The fixed ring gear of a robot joint's output stage meshes with three 45-tooth planets of module 0.4 on a radius of 11.8 mm, each pressing with about 107 N at peak. Take the rear face of the housing as datum: the housing has a 44.4 mm bore reaching 6.4 mm forward, eight M1.6 threads, every 45° from 22.5°, and two 1.5 mm pins, at 146.25° and 326.25°, on a 46.9 mm circle, and an O-ring groove, 49.4 mm at its floor, that is open to the rear; the planets run from 6.25 to 2.75 mm in front. A second ring gear sits 1 mm behind the datum and needs centring by its spigot, which is 40.76 mm across and reaches 0.8 mm forward from that seat. A shell with a 51 mm bore surrounds both. The ratio calls for 104 teeth, the shop can't finish teeth after hardening, and 1,500 are wanted per year.

Hardening would distort so thin a ring, and its teeth couldn't be corrected afterwards. I therefore turn it from 42CrMo4 tube that is already toughened, and broach the teeth in that state.

The teeth run right through all 7.3 mm, though the planets use only 3.5 mm, because a broach needs a clear way out. The spare length has a use: the tooth tips, on 40.8 mm, centre the second ring gear.

The body is 44.38 mm across, a close fit in the housing, which supports the 0.9 mm of metal behind the tooth roots. A flange 50.8 mm across and 1 mm thick seats on the housing's rear face and closes the O-ring groove. The nose ends 0.1 mm short of the bore's floor, so that only the flange locates the ring. Eight 1.8 mm holes clear the clamping screws, and two 1.5 mm holes take the pins that stop it turning.

The model, in CadQuery:

```python
"""Intermediate ring. The output stage's ring gear, open right through. Its flange closes the O-ring's groove, and its tooth tips centre the input ring gear.
Z runs to the rear, and the housing's rear face, the datum, is at z = 14.4."""

import math
import cadquery as cq

SLIP = 0.04
EDGE = 0.2
LEAD_IN = 0.3
MOUTH = 0.15  # chamfer of tapped and reamed holes
SCREW_CLEAR = 1.8
PRESSURE_ANGLE = 20
OUT_THINNING = 0.008
MODULE = 0.4
OUT_RING_TEETH = 104
OUT_RING_BORE = MODULE * (OUT_RING_TEETH - 2)
OUT_RING_Z, HOUSING_BACK = 8.1, 14.4
IN_RING_SEAT = 15.4
SHELL_BORE = 51
OUT_RING_D = 44.4
STACK_D = SHELL_BORE - 0.2
STACK_R = 23.45
STACK_ANGLES = [22.5 + 45 * k for k in range(8)]
SPRING_PIN_D = 1.5
SPRING_PIN_ANGLES = [146.25, 326.25]


def polar(r, angle):
    return r * math.cos(math.radians(angle)), r * math.sin(math.radians(angle))


def spaced(count, start=0):
    return [start + 360 * k / count for k in range(count)]


def ring_gaps(teeth, thinning, z, depth):
    """The gaps of a ring gear, which has a tooth at angle 0."""
    alpha = math.radians(PRESSURE_ANGLE)
    base = MODULE * teeth * math.cos(alpha) / 2
    thickness = MODULE * math.pi / 2 + thinning
    root_d, tip_d = MODULE * (teeth - 2) - 0.1, MODULE * (teeth + 2.5)
    first, last = (math.sqrt((d / 2 / base) ** 2 - 1) for d in (root_d, tip_d))
    rolls = [first + (last - first) * (k / 4) ** 0.7 for k in range(5)]
    flank = [(base * math.hypot(1, t), math.degrees(thickness / (MODULE * teeth) + math.tan(alpha) - alpha - t + math.atan(t))) for t in rolls]
    rising = [polar(r, -half) for r, half in flank]
    falling = [polar(r, half) for r, half in flank[::-1]]
    gap = (
        cq.Workplane("XY", origin=(0, 0, z))
        .moveTo(*rising[0])
        .spline(rising[1:], includeCurrent=True)
        .threePointArc((tip_d / 2, 0), falling[0])
        .spline(falling[1:], includeCurrent=True)
        .close()
        .extrude(depth)
    )
    return gap.newObject([gap.val().rotate((0, 0, 0), (0, 0, 1), a) for a in spaced(teeth, 180 / teeth)])


flange = (
    cq.Workplane("XY", origin=(0, 0, HOUSING_BACK))
    .circle(STACK_D / 2)
    .extrude(IN_RING_SEAT - HOUSING_BACK)
    .edges("%CIRCLE")
    .chamfer(EDGE)
)

part = (
    cq.Workplane("XY", origin=(0, 0, OUT_RING_Z))
    .circle((OUT_RING_D - SLIP / 2) / 2)
    .extrude(HOUSING_BACK - OUT_RING_Z)
    .faces("<Z")
    .edges()
    .chamfer(LEAD_IN)
    .union(flange)
    .faces(">Z")
    .workplane(origin=(0, 0, 0))
    .hole(OUT_RING_BORE)
    .faces(">Z")
    .edges(cq.selectors.RadiusNthSelector(0))
    .chamfer(LEAD_IN)
)

# The screw and spring pin holes that run through both ring gears
part = (
    part.faces(">Z")
    .workplane(origin=(0, 0, 0))
    .pushPoints([polar(STACK_R, a) for a in STACK_ANGLES])
    .hole(SCREW_CLEAR)
    .faces(">Z")
    .workplane(origin=(0, 0, 0))
    .pushPoints([polar(STACK_R, a) for a in SPRING_PIN_ANGLES])
    .cskHole(SPRING_PIN_D, SPRING_PIN_D + 2 * MOUTH, 90)
)

result = part.cut(ring_gaps(OUT_RING_TEETH, OUT_THINNING, OUT_RING_Z, IN_RING_SEAT - OUT_RING_Z))
```
